This shaft carries drive out through a robot's hull, from a gear inside to a belt pulley outside. It turns inside a fixed tube.

Places along the axis, in mm from the gear's inner end face:

- Gear: 0 to 12, bore 10, 3 mm keyway.
- Inner bearing, 12 × 24 × 6: 12 to 18, fixed in the tube. It must locate the shaft.
- Outer bearing, 12 × 21 × 5: 44 to 49, free to slide in the tube.
- Lip seal for a 12 mm shaft: 49.5 to 54.5.
- Pulley with a 1 mm flange on each side: 59.5 to 77.5, bore 10, 3 mm keyway.
- The tube's bore is 20 mm between the bearings.

Peak torque is 3.75 N m, at up to 2,960 rpm. The belt pulls sideways with up to 350 N at 68.5. Water may reach the seal. Gear and pulley must come off for service. 200 a year.

Bending is worst at the outer bearing: 350 N × 22 mm = 7.7 N m, or 45 MPa in a 12 mm shaft. Torsion in the 10 mm ends is 19 MPa before the keyseats. Strength leaves a choice of steel, so rust at the seal decides: stainless 303, which also turns well. Bare, it is too soft for the seal, though: about 20 HRC, where a lip seal's track needs at least 45, or the lip wears a groove and leaks. Heat cannot harden it, so the length from 44 to 59.5 is ground to 11.908 mm, hard-chromed with the rest of the shaft masked, and finish-ground to 12.008 mm, which leaves 0.05 mm of chrome. Bearing and seal seats are ground after turning.

A 14.5 mm middle gives each bearing a shoulder. The inner bearing slips on at 11.99 mm, and the gear clamps it against its shoulder, which locates the shaft. The outer one is pressed on at 12.008 mm and slides in the tube, so heat cannot load the pair. The same ground length carries the seal.

Both ends are 9.98 mm, with a 3 mm keyseat 10 mm long and an M4 thread. The shaft stops 0.5 mm short of the gear's face and 0.3 mm short of the outer flange, so the end screws clamp the parts and not the shaft.

CAD program (OpenSCAD, mm):

```openscad
// Cross shaft. z runs outward from its gear end; z = 0 lies at 0.5 in the brief's places.

$fn = 96;
eps = 0.01;

PITCH = 0.7;  // M4, ISO metric coarse
TAP_DRILL = 3.3;
LEAD = 0.4;  // lead-in chamfer
SLIP = 0.02;  // a locating fit, off the shaft
// a bearing's ring that slides in its place (g6, G6), or a shaft over its bore (k5)
JOURNAL_SLIP = 0.01;
JOURNAL_PRESS = 0.008;
SHAFT_BEARING = [12, 24, 6];  // 6901-2RS
LIGHT_BEARING = [12, 21, 5];  // 6801-2RS
TUBE_SEAL = [12, 22, 5];
KEY = [3, 1.8];  // DIN 6885 for a 10 mm shaft: width, depth in the shaft
KEY_LENGTH = 10;
HULL_A = 123;
TRACK_A = 172.5;
PULLEY_W = 16;
CASE_U = 16;
TUBE_PILOT_L = 7;
SEAT_D = 10;
SEAT_L = 12;
TUBE_IN = HULL_A - TUBE_PILOT_L;
TUBE_SUNK = 2;
FLOAT = 0.5;
TUBE_OUT = TRACK_A - CASE_U + TUBE_SUNK;
OUTER_BEARING_A = TUBE_OUT - TUBE_SEAL[2] - FLOAT - LIGHT_BEARING[2];
GEAR_A = TUBE_IN - SEAT_L;
FLANGE_T = 1;

END_THREAD = [4, 8.5];  // size, depth
CROSS_A = GEAR_A + 0.5;
PULLEY_SEAT_A = TRACK_A - PULLEY_W / 2 - FLANGE_T;
CROSS_STEPS = [
    [SEAT_D - SLIP, SEAT_L - 0.2],
    [SHAFT_BEARING[0] - JOURNAL_SLIP, SHAFT_BEARING[2] - 0.3],
    [14.5, OUTER_BEARING_A - TUBE_IN - SHAFT_BEARING[2]],
    [LIGHT_BEARING[0] + JOURNAL_PRESS, PULLEY_SEAT_A - OUTER_BEARING_A],  // size over 0.05 of hard chrome, for the seal's lip
    [SEAT_D - SLIP, PULLEY_W + 2 * FLANGE_T - 0.3],
];
CROSS_KEYS = [6, TRACK_A - CROSS_A];

// Height at which step k begins.
function step_z(steps, k) = k == 0 ? 0 : step_z(steps, k - 1) + steps[k - 1][1];

// Chamfer on step k at its end towards step n.
function lead_in(steps, k, n) =
    let (drop = n < 0 || n >= len(steps) ? 1e3 : (steps[k][0] - steps[n][0]) / 2)
    drop > 2 * LEAD ? min(LEAD, steps[k][1] / 4) : 0;

// [radius, z] along steps of [diameter, length], with a lead-in on every corner that stands out.
function stepped(steps) = [
    for (k = [0 : len(steps) - 1])
        let (
            r = steps[k][0] / 2,
            z = step_z(steps, k),
            top = z + steps[k][1],
            start = lead_in(steps, k, k - 1),
            end = lead_in(steps, k, k + 1)
        )
        each [
            [r - start, z],
            if (start > 0) [r, z + start],
            if (end > 0) [r, top - end],
            [r - end, top]
        ]
];

module half_section(steps) {
    polygon(concat(stepped(steps), [[0, step_z(steps, len(steps))], [0, 0]]));
}

function drill_depth(depth) = depth + 2 * PITCH;

// A blind thread with the drilled room under it, going down from z = 0.
module tapped(size, depth) {
    translate([0, 0, -depth])
        cylinder(d = size, h = depth + eps);
    translate([0, 0, -drill_depth(depth)])
        cylinder(d = TAP_DRILL, h = drill_depth(depth) + eps);
}

module keyseat(z) {
    width = KEY[0];
    depth = KEY[1];
    translate([SEAT_D / 2 - depth, 0, z])
        rotate([90, 0, 90])
            linear_extrude(width)
                hull()
                    for (side = [-1, 1])
                        translate([0, side * (KEY_LENGTH - width) / 2])
                            circle(d = width);
}

// A turned pin or shaft with a thread in each end.
module shaft(steps, thread) {
    difference() {
        rotate_extrude()
            half_section(steps);
        translate([0, 0, step_z(steps, len(steps))])
            tapped(thread[0], thread[1]);
        mirror([0, 0, 1])
            tapped(thread[0], thread[1]);
    }
}

difference() {
    shaft(CROSS_STEPS, END_THREAD);
    for (z = CROSS_KEYS)
        keyseat(z);
}
```
